A wheel hub on a small outdoor vehicle slides onto a keyed axle and must be held hard against the axle's shoulder. This piece lies across the hub's outer end and passes on the pull of one central M8 wheel bolt, up to 12 kN, which acts from a head 13 mm across flats through a washer 24 mm across and 2 mm thick. The hub's end is 36 mm across, chamfered to a 35 mm face, with a 17 mm bore chamfered to 18; a keyway opens the bore to 10.8 mm from the centre on one side. The axle's end lies 1 mm below that face and must not be touched. The piece is in full view, turns with the wheel and meets rain, grit and disinfectant. The yearly need is 20.

It has to bridge an 18 mm mouth without dishing onto the axle's end, 1 mm below. The washer's edge reaches 3 mm past that mouth, but the bolt's head lies inside it and the washer is thin, so I let the bar alone carry the whole pull out to the hub's face. The head presses on a ring of about 5.5 mm radius and the mouth's edge lies at 9 mm, so the bar's middle bends with 12,000 N x (9 - 5.5) / π = 13,400 N mm. Beside the bolt's hole 27 mm of width is left, with a section modulus of 27 x 6.35² / 6 = 181 mm³. That gives 74 MPa on average and about 160 MPa at the hole's edge, where 304 yields at about 205 MPa. The bar tilts there by 160 x 4.5 / (193,000 x 3.175) = 0.0012, which over the 4.5 mm from hole to mouth dishes it by less than 0.01 mm. Shear round the mouth is small: 12,000 N over π x 18 x 6.35 = 359 mm² is 33 MPa, which 304 carries easily.

So I cut it by laser from 6.35 mm stainless 304, which needs no coating that the bolt could crush. A 9 mm hole takes the bolt. In the middle the bar is about 36 mm wide, as wide as the hub's end, so it also covers the keyway's open end against grit. It tapers to 20 mm at the tips and is 84 mm long. The tips are rounded to 3 mm, because they turn in the open.

The part in build123d (millimetres):

```python
"""Drive bar. The wheel bolt draws it onto the hub, and so the hub against the axle's shoulder."""

from build123d import *

BAR_L, BAR_W, BAR_TIP, BAR_T = 84, 38, 20, 6.35
CLEAR = {2.5: 2.9, 3: 3.4, 4: 4.5, 5: 5.5, 6: 6.6, 8: 9, 10: 11}  # clearance holes by thread

with BuildPart() as bar:
    with BuildSketch() as outline:
        Polygon((-BAR_L / 2, -BAR_TIP / 2), (0, -BAR_W / 2), (BAR_L / 2, -BAR_TIP / 2), (BAR_L / 2, BAR_TIP / 2), (0, BAR_W / 2), (-BAR_L / 2, BAR_TIP / 2), align=None)
        fillet([v for v in outline.vertices() if abs(v.X) < 1], 40)
        fillet([v for v in outline.vertices() if abs(v.X) > BAR_L / 2 - 1], 3)
    extrude(amount=BAR_T)
    Hole(CLEAR[8] / 2)

result = bar.part
```
